Please design the upper starboard rail of a flooded underwater vehicle. Heights are from the hull's axis, y runs aft from the nose ring.

- The outer face follows the skin: 244 mm out from y = 412 aft. Ahead of that the skin turns in by 31° on a 700 mm radius, then runs straight.
- Hoop feet lie inside at y = 590, 1,157 and 1,724. Each has M8 clearance holes at ±16.5 mm and M6 threads at ±45 mm, 17.5 mm up. The M8 screws come through a flat strap that covers the outside there, for 170 mm to each side of the hoop.
- The nose ring offers a flat with an M8 thread 36 mm past the curve, 38 mm up. A raised land starts 55.5 mm past the curve.
- A stern piece is welded on at y = 1,870.
- The lower rail fills everything under 4 mm.

A proof lift may bend the rail upright with 690 N m at the middle hoop. Sea water; 12 a year.

The rail is one long strip with a single curve, so it is cut by laser from 6061-T6 plate and rolled. Its holes are drilled in a jig, and it is coated after the stern piece is welded on.

It is 10 mm thick and 52 mm high, from 4 to 56 mm. The weakest section is at an M8 hole by the middle hoop. There 690 N m gives about 200 MPa, against a yield of 240, with no help counted from the lower rail. The weld at y = 1,870 lies far from that peak, which suits its softened metal. The aft strap reaches over it to y = 1,894, so the weld is dressed flush before coating.

The six M8 holes at the hoops are plain, since those heads sit in the strap or beyond it. The six M6 screws are the rail's own and lie under the strap, so they are countersunk. So is the M8 screw at the nose, which has 18 mm of metal above its centre. The front end stops 55 mm past the curve, 0.5 mm short of the land.

The model, in CadQuery:

```python
"""Upper rail starboard."""

import math
import cadquery as cq


def sin(degrees):
    return math.sin(math.radians(degrees))


def cos(degrees):
    return math.cos(math.radians(degrees))


def polar(radius, degrees, centre=(0, 0)):
    return centre[0] + radius * cos(degrees), centre[1] + radius * sin(degrees)


CLEAR = {2: 2.4, 2.5: 2.9, 3: 3.4, 4: 4.5, 5: 5.5, 6: 6.6, 8: 9, 10: 11}
SKIN = 244  # half width, to the rail's outer face
UPPER_T = 10
RAIL_TOP = 56
RAIL_SEAM = 4
BOW_Y, SHEER_R = 412, 700  # the sides are parallel aft of this, and run in on this radius
BOW_BEND, BOW_RUN = 31, 55
ROW, SCREW_STEP = 17.5, 33  # the M8 screws at the hoops: height above the axis, and pitch along it
NOSE_SCREW_RUN = 36
NOSE_SCREW_Z = 38
RAIL_JOINT = 1870
FOOT_SCREW_Y = 45
HOOP_Y, HOOP_STEP = 590, 567
HOOPS = [HOOP_Y + k * HOOP_STEP for k in range(3)]


def bow_point(inset, run=0, angle=BOW_BEND):
    """On the port side of the bow: so far inside the skin, round the curve by an angle and on along the straight."""
    return polar(run, -90 - angle, polar(SHEER_R - inset, -angle, (SKIN - SHEER_R, BOW_Y)))


def hoop_screws(y, z):
    return [(y + k * SCREW_STEP / 2, z) for k in (-1, 1)]


def foot_screws(y, z):
    return [(y + k * FOOT_SCREW_Y, z) for k in (-1, 1)]


def csk_head(size):
    """For an ISO 10642 head, 2.24 d across."""
    return 2.24 * size


def make_upper_rail_port():
    side = cq.Workplane("YZ", origin=(SKIN, 0, 0))
    nose = cq.Workplane(
        cq.Plane(
            origin=(*bow_point(0), 0),
            xDir=(sin(BOW_BEND), cos(BOW_BEND), 0),
            normal=(cos(BOW_BEND), -sin(BOW_BEND), 0),
        )
    )
    return (
        cq.Workplane("XY", origin=(0, 0, RAIL_SEAM))
        .moveTo(*bow_point(0, BOW_RUN))
        .lineTo(*bow_point(0))
        .threePointArc(bow_point(0, angle=BOW_BEND / 2), (SKIN, BOW_Y))
        .lineTo(SKIN, RAIL_JOINT)
        .lineTo(SKIN - UPPER_T, RAIL_JOINT)
        .lineTo(SKIN - UPPER_T, BOW_Y)
        .threePointArc(bow_point(UPPER_T, angle=BOW_BEND / 2), bow_point(UPPER_T))
        .lineTo(*bow_point(UPPER_T, BOW_RUN))
        .close()
        .extrude(RAIL_TOP - RAIL_SEAM)
        .copyWorkplane(side)
        .pushPoints([p for y in HOOPS for p in hoop_screws(y, ROW)])
        .hole(CLEAR[8])
        .copyWorkplane(side)
        .pushPoints([p for y in HOOPS for p in foot_screws(y, ROW)])
        .cskHole(CLEAR[6], csk_head(6), 90)
        .copyWorkplane(nose)
        .pushPoints([(-NOSE_SCREW_RUN, NOSE_SCREW_Z)])
        .cskHole(CLEAR[8], csk_head(8), 90)
    )


result = make_upper_rail_port().mirror("YZ")
```
